Two stacks of circuit boards in each robot stand in the way of a battery change. Each stack must lift out whole after two screws are undone. You are designing what the stack stands on; we need ten a year.

Datum: the stack's centre. The boards are 100 x 64 mm and stand on four hexagon spacers at x = ±45, y = ±27. Each spacer has an M3 stud 6 mm long pointing down.

Below is a flat 5 mm aluminium plate. It has M4 threads at x = ±57, y = 0, and 4.5 mm clearance holes right under the four studs. The screws are M4 x 8 with button heads 7.6 mm across, and must be reached from above with the boards in place. The boards weigh less than 0.3 kg, so even at 7 m/s² the side load is about 2 N. Dry, indoor use.

Loads are negligible; what matters is that the stack stays together and that its screws can be reached. A flat plate does this with no bends.

It has the boards' own outline, 100 x 64 mm, plus a rounded ear 16 mm wide at each end. The ears put the 4.5 mm screw holes at x = ±57. A 7.6 mm head there starts 3 mm beyond the boards' ends, so a key reaches it straight from above.

The spacers screw into four M3 threads in the plate. At 3 mm thickness these have six turns, enough for light boards. The studs stick out 3 mm below, into the clearance holes of the plate underneath, so the carrier still lies flat. The M4 x 8 screws keep 5 mm for the thread below.

It is laser-cut from aluminium 5052-H32, tapped in a jig and tumbled.

The model, in OpenSCAD:

```openscad
// Board carrier.

$fn = 96;
eps = 0.01;

DECK_T = 3;
PCB_L = 100;
PCB_W = 64;
PCB_INSET = 5;
PCB_CORNER = 2;
CARRIER_SCREW_XY = [[-57, 0], [57, 0]];  // the side stacks lift out, and the upper batteries slide out after them
CARRIER_EAR = 16;
CLEAR_4 = 4.5;
TAP_3 = 3;
SIDES = [-1, 1];

function corners(length, width, inset = 0) =
    [for (i = SIDES, j = SIDES) [i * (length / 2 - inset), j * (width / 2 - inset)]];

PCB_XY = corners(PCB_L, PCB_W, PCB_INSET);

// Holes along z, by diameter.
module through(d, points) {
    for (p = points)
        translate([p[0], p[1], -eps])
            cylinder(d = d, h = DECK_T + 2 * eps);
}

module outline() {
    offset(r = PCB_CORNER)
        square([PCB_L - 2 * PCB_CORNER, PCB_W - 2 * PCB_CORNER], center = true);
    hull()
        for (p = CARRIER_SCREW_XY)
            translate(p)
                circle(d = CARRIER_EAR);
}

difference() {
    linear_extrude(height = DECK_T)
        outline();
    through(CLEAR_4, CARRIER_SCREW_XY);
    through(TAP_3, PCB_XY);
}
```
